Four uprights carry the computer table above the vehicle's deck. Each stands on the deck, and the table plate lies 315 mm above it.

Two horizontal rails butt against one side of the post, with their axes 20 and 295 mm above the deck. Their ends are 40 mm square with an M8 thread in the middle, 22 mm deep. At the upper height a third rail meets the post at right angles to those two; it is held by a corner bracket whose M6 screw enters the post 24 mm below that rail's underside.

People lean on the table: allow 200 N sideways, shared by the four posts. Students brush past, so nothing should stick out. Research groups will want to hang their own brackets on the posts later, at heights we can't foresee. We need 40 a year.

Brackets at unknown heights call for a slot on every side, so the post is 40 × 40 aluminium profile with 8 mm slots, sawn to 315 mm. It matches the rails' ends, and the corner bracket's M6 nut goes straight into a slot.

The two butting rails are held by M8 screws through the post. Each 9 mm hole lies 20 mm from an end, on the rail's axis. On the outside it is sunk 14 mm wide down to the floor of the slot, 12.25 mm deep, so the 8 mm head lies below the surface. A 45 mm screw then reaches 17 mm into the rail's thread.

Each post takes 50 N of the sideways push. Over the 275 mm between its two screws that is about 14 N m at the top corner. A single screw would resist it only by friction when the push turns the post about that screw, which is why the corner bracket matters.

The part in CadQuery (millimetres):

```python
"""Table post."""

import cadquery as cq

CLEAR = {3: 3.4, 4: 4.5, 5: 5.5, 6: 6.6, 8: 9, 10: 11, 12: 13, 16: 17}  # clearance holes
PROFILE, SLOT_W, SLOT_LIP, SLOT_IN, SLOT_DEEP, PROFILE_CORE, PROFILE_R = 40, 8.2, 4.5, 20, 12.25, 6.8, 3
PROFILE_SINK = 14
TABLE_POST_L = 315


def profile_slot():
    """Corners of the slot on the +x side of the 40 x 40 profile."""
    half, mouth, wide = PROFILE / 2, SLOT_W / 2, SLOT_IN / 2
    lip, floor = half - SLOT_LIP, half - SLOT_DEEP
    slot = [(half, -mouth), (lip, -mouth), (lip, -wide), (lip - 3, -wide), (floor, 2.5 - floor)]
    return slot + [(u, -v) for u, v in slot[::-1]]


length = TABLE_POST_L
holes = [PROFILE / 2, TABLE_POST_L - PROFILE / 2]

# bar with its core hole and four corner hollows
bar = (
    cq.Workplane("XY")
    .rect(PROFILE, PROFILE)
    .extrude(length)
    .edges("|Z")
    .fillet(PROFILE_R)
    .faces(">Z")
    .workplane(origin=(0, 0, length))
    .hole(PROFILE_CORE)
    .faces(">Z")
    .workplane(origin=(0, 0, length))
    .rarray(30, 30, 2, 2)
    .rect(5, 5)
    .cutThruAll()
)

# a slot along each side
slot = cq.Workplane("XY").polyline(profile_slot()).close().extrude(length)
for a in range(0, 360, 90):
    bar = bar.cut(slot.rotate((0, 0, 0), (0, 0, 1), a))

# sunk screw holes across the bar
bar = (
    bar.copyWorkplane(cq.Workplane("YZ", origin=(PROFILE / 2, 0, 0)))
    .pushPoints([(0, z) for z in holes])
    .cboreHole(CLEAR[8], PROFILE_SINK, SLOT_DEEP)
)

result = bar
```
